Background: a suspension spring in a mobile robot is dropped in through a hole in a steel flange. Something must close the hole and hold the spring down.

Requirements, measured from the hole's centre and the flange's top face:
- The hole is 36 mm wide; M6 threads lie 26 mm to either side of it, in line.
- The spring's upper seat, 34 mm wide, hangs beneath and has an M6 thread in its middle.
- The spring pushes up with 222 N at rest and 310 N at most. Free, it is 37 mm longer than at rest.
- A roof plate around it leaves a round-ended opening of 74 x 42 mm.
- A disc turns 11 mm above the flange; the screw heads, 4 mm high, must stay under it.
- Indoor air; it is removed for service.
- Two per robot, 1,200 a year.

The cap is a small beam: held at two screws 52 mm apart and pushed up in the middle. In 4 mm S355, 38 mm wide, 310 N gives about 4 Nm. At the centre hole that is 48 MPa.

With 4 mm screw heads it stands 8 mm high, which leaves 3 mm under the turning disc.

The two holding screws must be M6 x 50. On the free spring the cap stands 37 mm above the flange, and 50 - 4 - 37 = 9 mm of screw still reaches below the flange's top face. So the screws draw the spring down, and let it off fully before they come out; with short ones the cap would spring off in the fitter's hands.

The round-ended shape, 70 x 38 mm, covers the 36 mm hole and leaves 2 mm to the roof's opening all round. Three 6.6 mm holes in a row take the two holding screws and the one for the spring's seat. It is laser-cut flat and zinc plated, since it is handled in service.

CAD program (CadQuery, mm):

```python
"""Spring cap."""

import cadquery as cq

CLEAR = {3: 3.4, 4: 4.5, 5: 5.5, 6: 6.6, 8: 9.0, 10: 11.0}  # clearance holes of metric screws, by thread
SPRING_CAP = (70, 38, 4)
SPRING_CAP_SCREW = 26


def make_spring_cap():
    """Carries the spring's upper seat. Its two long screws take hold while the spring is still free, and let it off again before they leave their threads."""
    return (
        cq.Workplane("XY")
        .slot2D(*SPRING_CAP[:2])
        .pushPoints([(k * SPRING_CAP_SCREW, 0) for k in (-1, 0, 1)])
        .circle(CLEAR[6] / 2)
        .extrude(SPRING_CAP[2])
    )


result = make_spring_cap()
```
